Light from one optical fibre has to be split into five colours and sent to five detectors. Design the body that holds all of this in line. Each instrument has two, so 600 a year.

Parts to hold:
- One fibre collimator, 14 mm in diameter, with a 17 mm collar.
- Five detectors, 20 mm in diameter and 62 mm long, with 23 mm collars.
- Collars are 3 mm thick and have a key 8.95 mm wide, which reaches 20 mm from the axis, the way the window looks. The windows are 9.5 mm below the collar's top.
- Ten holders, 20 x 4.5 mm, one mirror and one filter for each colour. Operators pull them out from the front. Each reaches 17.5 mm in, and a foam pad 1 mm thick when squeezed presses it to one side.

The body stands on a steel wall with M4 threads 68 mm apart across and 109 mm apart in height. Detectors pass through the wall; its holes will follow your layout. Room: 240 mm wide, 126 mm high. No outside light may enter, and a flat cover will close the front.

Five mirrors in a row would make a long body, so the light zigzags between two rows 56 mm apart and drops 13 mm at each crossing. What passes a mirror goes on through its filter to a detector on that side. Detectors on one side are then 26 mm apart, and 2.8 mm of metal remains between the 23.2 mm collar seats. Below a step of 11.6 mm the seats would meet.

The block is 220 x 123 x 24.5 mm, milled from 6061 and anodised black. Light ways, holder slots and detector bores all open to the front, so one set-up cuts them in true position to each other.

The light ways are 9 mm wide, and the collars' keys lie in them, which aims every window. Slots are 5.5 mm wide for holder and squeezed pad. Bores are 0.05 mm over the tubes. Four M4 screws pass through to the wall, and four M3 threads take the cover.

The model, in FreeCAD:

```python
"""Long cluster block.

It lies on its back: the origin is the middle of the face on the wall, z points out to the front, and y is up on the wall.
"""

import math
import FreeCAD as App
import Part
from FreeCAD import Vector

UP = Vector(0, 0, 1)
DOWN = Vector(0, 0, -1)
CLEAR = {2: 2.4, 2.5: 2.9, 3: 3.4, 4: 4.5, 5: 5.5, 6: 6.6}  # ISO 273, medium
PITCH = {2: 0.4, 2.5: 0.45, 3: 0.5, 4: 0.7, 5: 0.8, 6: 1, 10: 0.75, 16: 1}


def tan(degrees):
    return math.tan(math.radians(degrees))


def about(middle, size):
    return middle - size / 2, middle + size / 2


def grid(xs, ys, zs):
    return [Vector(x, y, z) for x in xs for y in ys for z in zs]


CLUSTER_W = 220
CLUSTER_T = 24.5
CLUSTER_CHANNELS = (5, 5, 3)
DICHROIC_X, FILTER_X, PMT_X, ZIGZAG_STEP = 28, 50, 88, 13
ZIGZAG_ANGLE = math.degrees(math.atan(ZIGZAG_STEP / (2 * DICHROIC_X)))  # 13 degrees to the mirrors' normal
LIGHT_Z, LIGHT_WAY, SLOT_DEEP = 15, 9, 17.5
HOLDER_W = 20
HOLDER_T = 4.5
FILTER_T = 2
PAD_ROOM = 1
PMT_D = 20
COLLIMATOR_D = 14
COLLAR = 3
TUBE_PLAY = 0.05
CLUSTER_SCREW_D = 4
COVER_SCREW_D, COVER_SCREW_LENGTH, CLUSTER_COVER_T = 3, 8, 1.5


def cluster_height(channels):
    return 58 + ZIGZAG_STEP * channels


def on_beam(channels, k, x):
    """Where the beam that falls on mirror k is, x from the cluster's middle; k = 0 is the beam from the fibre."""
    return (x if k % 2 == 0 else -x), cluster_height(channels) / 2 - 40 - ZIGZAG_STEP * k - (x - DICHROIC_X) * tan(ZIGZAG_ANGLE)


def beam_angle(k):
    return -ZIGZAG_ANGLE if k % 2 == 0 else 180 + ZIGZAG_ANGLE


def holder_slots(channels):
    """The places of the long-pass mirror and the band-pass filter of each channel; x runs along the slot."""
    places = []
    set_back = App.Placement(Vector(0, FILTER_T / 2, 0), App.Rotation())  # a mirror's coated face lies on the zigzag's corner
    for k in range(channels):
        mirror_way = 180 if k % 2 == 0 else 0
        mirror = App.Placement(Vector(*on_beam(channels, k, DICHROIC_X), 0), App.Rotation(UP, mirror_way + 90))
        places.append(mirror * set_back)
        places.append(App.Placement(Vector(*on_beam(channels, k, FILTER_X), 0), App.Rotation(UP, beam_angle(k) + 90)))
    return places


def tube_seats(channels):
    """The seats of the collimator and then of the detectors."""
    seat = lambda k, x: Vector(*on_beam(channels, k, x), CLUSTER_T)
    return [seat(0, -PMT_X)] + [seat(k, PMT_X) for k in range(channels)]


def threaded(at, way, d, depth):
    """A tapped hole, and the three pitches that its drill goes further."""
    return [
        Part.makeCylinder(d / 2, depth, at, way),
        Part.makeCylinder(round((d - PITCH[d]) * 20) / 40, depth + 3 * PITCH[d], at, way),
    ]


def thread_depth(d, length, grip):
    return math.ceil(2 * (length - grip + 1.5 * PITCH[d])) / 2


def panel_hole(seat, d, depth):
    return Part.makeCylinder(d / 2, depth + 1, seat + DOWN * depth)


def rounded_block(u, v, z, radius):
    """A block between three spans, with its upright edges rounded."""
    block = Part.makeBox(u[1] - u[0], v[1] - v[0], z[1] - z[0], Vector(u[0], v[0], z[0]))
    upright = [e for e in block.Edges if e.BoundBox.XLength < 0.01 and e.BoundBox.YLength < 0.01]
    return block.makeFillet(radius, upright)


def light_way(channels, k):
    """The groove of beam k; its ends lie within the tube holes and the grooves that it meets."""
    start = -DICHROIC_X if k else -PMT_X
    length = (PMT_X - start) / math.cos(math.radians(ZIGZAG_ANGLE))
    bottom = LIGHT_Z - LIGHT_WAY / 2
    groove = Part.makeBox(length, LIGHT_WAY, CLUSTER_T - bottom, Vector(0, -LIGHT_WAY / 2, bottom))
    place = App.Placement(Vector(*on_beam(channels, k, start), 0), App.Rotation(UP, beam_angle(k)))
    return groove.transformed(place.toMatrix())


channels = CLUSTER_CHANNELS[0]
height = cluster_height(channels)

housing = rounded_block(about(0, CLUSTER_W), about(0, height), (0, CLUSTER_T), 6)
housing = housing.cut([light_way(channels, k) for k in range(channels)]).removeSplitter()

slot = rounded_block(about(0, HOLDER_W + 0.3), about(PAD_ROOM / 2, HOLDER_T + PAD_ROOM), (CLUSTER_T - SLOT_DEEP, CLUSTER_T), 2.3)
housing = housing.cut([slot.transformed(place.toMatrix()) for place in holder_slots(channels)])

holes = []
for k, seat in enumerate(tube_seats(channels)):
    d = PMT_D if k else COLLIMATOR_D
    holes.append(panel_hole(seat, d + TUBE_PLAY, CLUSTER_T))
    holes.append(panel_hole(seat, d + COLLAR + 0.2, COLLAR))
for point in grid((-34, 34), about(0, height - 14), [CLUSTER_T + 0.5]):
    holes.append(Part.makeCylinder(CLEAR[CLUSTER_SCREW_D] / 2, CLUSTER_T + 0.5, point, DOWN))
for point in grid(about(0, CLUSTER_W - 14), about(0, height - 14), [CLUSTER_T]):
    holes += threaded(point, DOWN, COVER_SCREW_D, thread_depth(COVER_SCREW_D, COVER_SCREW_LENGTH, CLUSTER_COVER_T))
housing = housing.cut(holes)

result = housing.removeSplitter()
Part.show(result)
```
